Needed: a cover for the screwed flange at each side of a robot's elbow, two per arm, 800 a year. Heights are from the flange's outer face.

- The flange is 138 across and 12 thick, and lies on a cast ear 152 across.
- Six M10 cap screws stand on it, on a 98 circle, with heads 16 across and 10 high.
- Three M4 threads lie outside them on a 128 circle.
- It carries no load, but is knocked by workpieces and splashed with coolant.
- People work beside it, so no sharp rims or standing screw heads.
- The joint should look finished, and a fitter must get at the screws with a hex key.

With no load to carry, aluminium 6061-T6 is strong enough against knocks. The shape is round and only 800 are needed, so it is turned from bar without a mould, then counterbored on the mill and painted.

At 150 across it stays just within the ear's outline. A 138.3 recess slips over the flange and centres the cap; its skirt stops 0.5 short of the ear, so it always seats on the flange. Inside, a 117 pocket 11 deep clears the screw heads, which reach 114 across and 10 high. That leaves a 3 mm top.

The three M4 heads sink into counterbores 4.5 deep, and the outer rim is rounded by 4. Cut square, the skirt's rim near the ear and the mouths of the counterbores would be sharp, which the brief forbids, so all four have a 0.5 chamfer.

CAD program (OpenSCAD, mm):

```openscad
// Elbow cap.

$fn = 96;

// z = 0 is the flange's outer face, and z points away from the ear
LEAD_IN = 0.8;
EDGE_BREAK = 0.5;  // cut edges that a hand meets are chamfered
JOURNAL_FLANGE = 138;
JOURNAL_THICKNESS = 12;
CAP_D = 150;
CAP_HEIGHT = 26;
CAP_PCD = 128;
CAP_TOP = CAP_HEIGHT - JOURNAL_THICKNESS;
CAP_EDGE = 4;
CAP_BOTTOM = 0.5 - JOURNAL_THICKNESS;
CAP_BORE = [[JOURNAL_FLANGE + 0.3, JOURNAL_THICKNESS - 0.5], [117, JOURNAL_THICKNESS + 10.5]];  // a stepped bore: [across, deep] for each step
CAP_HOLE_D = 4.5;
CAP_HOLE_SINK = [8, 4.5];  // counterbore, across and deep
TURNED_FN = 360;
eps = 0.5;

module blank() {
    r = CAP_D / 2;
    rotate_extrude($fn = TURNED_FN)
        polygon(concat(
            [[0, CAP_BOTTOM], [r - EDGE_BREAK, CAP_BOTTOM], [r, CAP_BOTTOM + EDGE_BREAK]],
            [for (a = [0:5:90]) [r - CAP_EDGE + CAP_EDGE * cos(a), CAP_TOP - CAP_EDGE + CAP_EDGE * sin(a)]],
            [[0, CAP_TOP]]
        ));
}

// Each step of the bore has a lead-in at its mouth.
module seat(steps) {
    last = len(steps) - 1;
    rotate_extrude($fn = TURNED_FN)
        polygon(concat(
            [[0, -eps], [steps[0][0] / 2 + LEAD_IN, -eps]],
            [for (k = [0:last])
                let (r = steps[k][0] / 2, mouth = k == 0 ? 0 : steps[k - 1][1])
                each [[r + LEAD_IN, mouth], [r, mouth + LEAD_IN], [r, steps[k][1]]]],
            [[0, steps[last][1]]]
        ));
}

module hole(d, depth, sink) {
    translate([0, 0, -depth - eps])
        cylinder(d = d, h = depth + 2 * eps);
    translate([0, 0, -sink[1]])
        cylinder(d = sink[0], h = sink[1] + eps);
}

// Chamfers the rim of a counterbore.
module break_mouth(sink) {
    r = sink[0] / 2;
    translate([0, 0, -2 * EDGE_BREAK])
        cylinder(r1 = r - EDGE_BREAK, r2 = r + 2 * EDGE_BREAK, h = 3 * EDGE_BREAK);
}

difference() {
    blank();
    translate([0, 0, CAP_BOTTOM])
        seat(CAP_BORE);
    for (k = [0:2])
        rotate([0, 0, 180 + 120 * k])
            translate([CAP_PCD / 2, 0, CAP_TOP]) {
                hole(CAP_HOLE_D, CAP_TOP, CAP_HOLE_SINK);
                break_mouth(CAP_HOLE_SINK);
            }
}
```
